This is one panel of a parasol's canopy, filling the bay between two ribs. x runs along a rib from its pivot, which lies 25 mm from the shaft's axis.

The ribs stand 11.25 degrees apart and are 6 mm wide. Their backs are arcs, 10 mm high over a 590 mm chord that starts 2 mm above the pivot and slopes down 13 degrees. Threads of 0.6 mm run across the bay under the panel: twelve from x = 455 to 576, 11 mm apart, two diagonals between 471 and 560, and an edge thread at 582 that the panel has to hold. At the crown, a separate seal covers everything within 36 mm of the axis.

Every second panel is pasted on the ribs, the others on their neighbours. All must fold inward between the ribs when the parasol shuts, and keep out sun and light rain. 32 per parasol, 160,000 a year.

Folding, pasting and shedding rain point to thin paper sealed with tung oil, here 0.25 mm. The panel is formed damp over a pad and oiled once it is pasted.

It curves along the ribs and stays straight across the bay, so a flat sheet takes the shape without stretching. It runs from x = 5, under the seal, to 582, and widens from 12 to 122 mm. That covers the full width of both ribs, so neighbours lap by 6 mm with a rib behind every seam.

Over the threads the paper is brushed down and shows them as ridges. From x = 15 to 350 a valley crease of 140 degrees is kept, so the bay starts to fold inward.

At the rim the paper turns round the edge thread and is pasted under for 8 mm. This hem stops 0.5 mm short of the ribs' flanks.

The part in CadQuery (millimetres):

```python
"""Gore, as it sits in the open parasol. The solid's origin is on the shaft's axis, level with the ribs' pivots;
its X runs level and outward, midway between two ribs, and Z up. The x in the functions runs along a rib from its pivot."""

from math import cos, radians, sin, sqrt
import cadquery as cq

RIBS = 32
SLOPE = 13  # of a rib's chord, open
PIVOT_Z, PIVOT_R = 750, 25  # the ribs' pivot ring: its height above the parasol's butt, and its radius
RIB_L, RIB_W = 590, 6
RIB_BOW = 10  # a rib is a straight strip, sprung to this bow by the paper in the last 14 mm of the stroke: about 20 N at the runner
PIVOT_SINK = 2
PAPER_TO = 582
PAPER_T = 0.25
PASTE, PAPER_FROM = 0.07, 5  # it starts under the crown's seal
HEM_L, FLANK_GAP = 8, 0.5  # pasted under, over the edge thread, from rib to rib
RINGS, RING_FROM, RING_STEP, THREAD_D = 12, 455, 11, 0.6
ZIGZAG = 471, 560  # two threads cross each bay between these places
CREASE, CREASE_ANGLE = (15, 350), 140  # toward the crown a bay keeps the valley of its pleat
PITCH = 360 / RIBS
HALF = radians(PITCH / 2)
BOW_R = RIB_L**2 / (8 * RIB_BOW) + RIB_BOW / 2


def back(x, depth=0):
    """A point of a rib, so deep under its back."""
    return x, PIVOT_SINK + RIB_BOW - BOW_R + sqrt(BOW_R**2 - (x - RIB_L / 2) ** 2) - depth


def on_rib(x, z):
    """Radius and height in the open parasol of a point of a rib."""
    a = radians(SLOPE)
    return PIVOT_R + x * cos(a) + z * sin(a), PIVOT_Z - x * sin(a) + z * cos(a)


RING_X = [RING_FROM + n * RING_STEP for n in range(RINGS)]


def on_gore(x, side=0, inset=0):
    """A point of a gore's underside, level with x on its ribs: midway, or so far inside the centre of the rib on side +1 or -1."""
    r, z = on_rib(*back(x, -PASTE))
    return cq.Vector(r * cos(HALF), side * (r * sin(HALF) - inset), z - PIVOT_Z)


def gore_arc():
    """The paper's underside midway between two ribs, from crown to hem."""
    return cq.Edge.makeThreePointArc(*[on_gore(x) for x in (PAPER_FROM, RIB_L / 2, PAPER_TO)])


def under_paper(t):
    """The room under a gore, grown by t. The damp paper is brushed down over the rim lacing, which stands out in ridges."""
    arc, inset = gore_arc(), RIB_W / 2 + FLANK_GAP - t
    edge = [on_gore(x, 1, -RIB_W / 2) for x in (PAPER_FROM, RIB_L)]
    room = cq.Workplane("XZ", origin=arc.arcCenter().toTuple()).cylinder(RIB_L, arc.radius() + t)
    for here, there in (*zip(RING_X, RING_X), ZIGZAG, ZIGZAG[::-1]):
        a, b = on_gore(here, -1, inset), on_gore(there, 1, inset)
        thread = (
            cq.Workplane(cq.Plane(a, (b - a).cross(cq.Vector(0, 0, 1)), b - a))
            .polygon(4, sqrt(2) * (THREAD_D + 2 * t))
            .extrude((b - a).Length)
        )
        room = room.union(thread)

    a, b = (on_gore(x) for x in CREASE)
    half_angle = radians(CREASE_ANGLE / 2)
    bottom = t / sin(half_angle)
    half_width, top = 2 * RIB_BOW * sin(half_angle), bottom + 2 * RIB_BOW * cos(half_angle)
    crease = (
        cq.Workplane(cq.Plane((a + b) * 0.5, (0, 1, 0), b - a))
        .workplane(offset=-RIB_L / 2)
        .polyline([(0, bottom), (half_width, top), (-half_width, top)])
        .close()
        .extrude(RIB_L)
    )
    bay = (  # out to the far flanks of both ribs
        cq.Workplane("XY")
        .workplane(offset=-RIB_L / 4)
        .polyline([(p.x, -p.y) for p in edge] + [(p.x, p.y) for p in reversed(edge)])
        .close()
        .extrude(RIB_L / 2)
    )
    beyond_rim = (
        cq.Workplane(cq.Plane(on_gore(PAPER_TO), (0, 1, 0), arc.tangentAt(1)))
        .rect(RIB_L, RIB_L)
        .extrude(RIB_L / 4)
    )
    return room.cut(crease).intersect(bay).cut(beyond_rim)


rim, way, fold = on_gore(PAPER_TO), gore_arc().tangentAt(1), THREAD_D / 2
hem_y = on_gore(PAPER_TO - HEM_L, 1, RIB_W / 2 + FLANK_GAP).y
hem = (
    cq.Workplane(cq.Plane(rim, way, (0, -1, 0)))
    .workplane(offset=-hem_y)
    .moveTo(0, PAPER_T)
    .threePointArc((fold + PAPER_T, -fold), (0, -2 * fold - PAPER_T))
    .lineTo(-HEM_L, -2 * fold - PAPER_T)
    .lineTo(-HEM_L, -2 * fold)
    .lineTo(0, -2 * fold)
    .threePointArc((fold, -fold), (0, 0))
    .close()
    .extrude(2 * hem_y)
)

result = under_paper(PAPER_T).cut(under_paper(0)).union(hem)
```
